- Sliding track for one chain of a washer's conveyor, carried by a steel bar on edge.
- Datum: the bar's middle plane, top edge and mid-length. The bar is 6 mm thick and 5,379 mm long.
- The chain's underside runs 5 mm above the bar. Its link plates bear from 7.9 to 14.2 mm on each side of the middle.
- On the outer side, rod nuts stick out to 18.2 mm; their lowest point is 4.5 mm above the chain's underside. The chain must be guided on that side.
- Bar supports touch the bar's outer side up to 11 mm below its top. Their webs stand 21 mm out.
- A 4 mm hole for a pin crosses the bar at mid-length, 4.5 mm below its top edge.
- Load: at most half of 85 kg of belt and 150 kg of goods, 1,153 N along the length, at up to 3 m/min. Two more tracks under the mesh share it.
- Alkaline water, from 20 to 80 °C, no grease.
- It is pushed on from one end. Left and right must be alike. 160 a year.

Heat decides how this strip is held. UHMW-PE slides on water alone and stands the alkali, but it grows about 0.2 mm per metre and kelvin: 5.36 × 0.2 × 60 = 64 mm.

So it grips the bar by a groove 6.4 mm wide and 10 mm deep, and a single 4 mm pin holds it at mid-length. Each half grows outward by 32 mm. The running face ends 35 mm short of the bar at each end, so it stays supported when hot. Both ends slope down at 30°, so that links ride up instead of striking an edge.

The section is an extruded profile, cut and drilled. It is 5 mm thick over the bar and 34 mm wide. An outer lip starts at 15 mm, 0.8 mm from the link plates, and guides the chain. It is 4 mm high and passes 0.5 mm under the rod nuts. The skirts end 1 mm above the bar supports.

Both halves are alike, so the strip turns end for end to serve the other side.

The part in FreeCAD (millimetres):

```python
"""Wear strip. Its lip guides the chain. z = 0 is the running face, 5 mm above the bar's top edge; +x is the outer side."""

import math
import FreeCAD as App
import Part
from FreeCAD import Vector

PITCH = 50.8
SPAN_LINKS = 111
HEAD_Y = 5803
TAIL_Y = HEAD_Y - SPAN_LINKS * PITCH
TRACK_Y0 = TAIL_Y + 150
TRACK_Y1 = HEAD_Y - 110
TRACK_L = TRACK_Y1 - TRACK_Y0
WEAR, WEAR_IN, WEAR_OUT, WEAR_H, WEAR_GROOVE = 5, 14, 20, 15, 6.4
WEAR_LIP_X, WEAR_LIP_H, WEAR_RAMP = 15, 4, 30
WEAR_GROWTH = 70  # the running face is this much shorter than the bar, as the strip grows by up to 65 at 80 C
PIN_D = 4
PIN_Z = -9.5


def prism(corners, direction):
    wire = Part.makePolygon(corners + corners[:1])
    return Part.Face(wire).extrude(direction)


def wear_section():
    groove = [(-WEAR_GROOVE / 2, -WEAR_H), (-WEAR_GROOVE / 2, -WEAR), (WEAR_GROOVE / 2, -WEAR), (WEAR_GROOVE / 2, -WEAR_H)]
    lip = [(WEAR_OUT, -WEAR_H), (WEAR_OUT, WEAR_LIP_H), (WEAR_LIP_X, WEAR_LIP_H), (WEAR_LIP_X, 0)]
    return [(-WEAR_IN, 0), (-WEAR_IN, -WEAR_H), *groove, *lip]


bar_length = TRACK_L

bar = prism([Vector(x, -bar_length / 2, z) for x, z in wear_section()], Vector(0, bar_length, 0))

# side view with the ramped ends, 1 mm beyond the section all round
z0, z1 = -WEAR_H - 1, WEAR_LIP_H + 1
half = (bar_length - WEAR_GROWTH) / 2
y0, y1 = [half - z / math.tan(math.radians(WEAR_RAMP)) for z in (z0, z1)]
x0 = -WEAR_IN - 1
side = [Vector(x0, -y0, z0), Vector(x0, y0, z0), Vector(x0, y1, z1), Vector(x0, -y1, z1)]
strip = bar.common(prism(side, Vector(WEAR_IN + WEAR_OUT + 2, 0, 0)))

pin_hole = Part.makeCylinder(PIN_D / 2, WEAR_IN + WEAR_OUT, Vector(-WEAR_IN, 0, PIN_Z), Vector(1, 0, 0))

result = strip.cut(pin_hole).removeSplitter()
Part.show(result)
```
